A survey drone stands on four legs, 400 a year, and a skidding landing can push one foot sideways with 30 N. Measured up from the ground on the leg's axis, a clamping socket with a 16.1 mm bore begins at 198.7 mm and ends in a ceiling at 221.7 mm, from which a 3 mm pin hangs down 3.5 mm, 6.4 mm off the axis, to stop the leg from turning. At the bottom goes a rubber cap made for 16 mm round stock, with a 3.5 mm sole, and one leg in four must house a compass 13.6 mm in diameter and 40 mm long near the ground, with its lead running up into the socket; legs get wet, muddy and scratched.

The compass and its lead call for a hollow, non-magnetic leg, and cap and socket fix the outside at 16 mm. Drawn 6061-T6 tube with a 1 mm wall has a 14 mm bore, which leaves the compass 0.2 mm all round.

The skid bends the tube most where it enters the socket: 30 x 199 = 6.0 N m on a section modulus of 166 mm³ is 36 MPa, against a yield of 276.

The tube is sawn and faced to 218.2 mm, so that it reaches from the cap's sole to the socket's ceiling. One notch in the top end, 3 mm wide and 5.5 mm deep, takes the pin with 2 mm to spare below it. Chamfers of 0.4 mm ease both ends into socket and cap. Anodising protects it against mud and water.

CAD program (build123d, mm):

```python
"""Leg. Its origin is on its axis at the lower end, 3.5 mm above the ground; SEAM and SADDLE_Z are heights above the ground."""

from build123d import *

SEAM = 244  # plane in which the shells meet
ARM_FLOOR = 19  # the flat that carries a leg socket
NUT_HEAD = 0.8  # of a rivet nut
LEG_D, LEG_WALL, LEG_CHAMFER = 16, 1, 0.4
FOOT_SOLE = 3.5
SADDLE_T = 2.5
SADDLE_Z = SEAM - ARM_FLOOR - NUT_HEAD  # top face; it bears on the heads of four rivet nuts
LEG_NOTCH = 5.5
LEG_L = SADDLE_Z - SADDLE_T - FOOT_SOLE
PIN_D = 3

with BuildPart() as leg:
    with BuildSketch():
        Circle(LEG_D / 2)
        Circle(LEG_D / 2 - LEG_WALL, mode=Mode.SUBTRACT)
    extrude(amount=LEG_L)
    chamfer([end.outer_wire().edge() for end in leg.faces().filter_by(Plane.XY)], LEG_CHAMFER)
    with BuildSketch(Plane.YZ):
        with Locations((0, LEG_L)):
            SlotOverall(2 * LEG_NOTCH, PIN_D, rotation=90)
    extrude(amount=LEG_D, mode=Mode.SUBTRACT)

result = leg.part
```
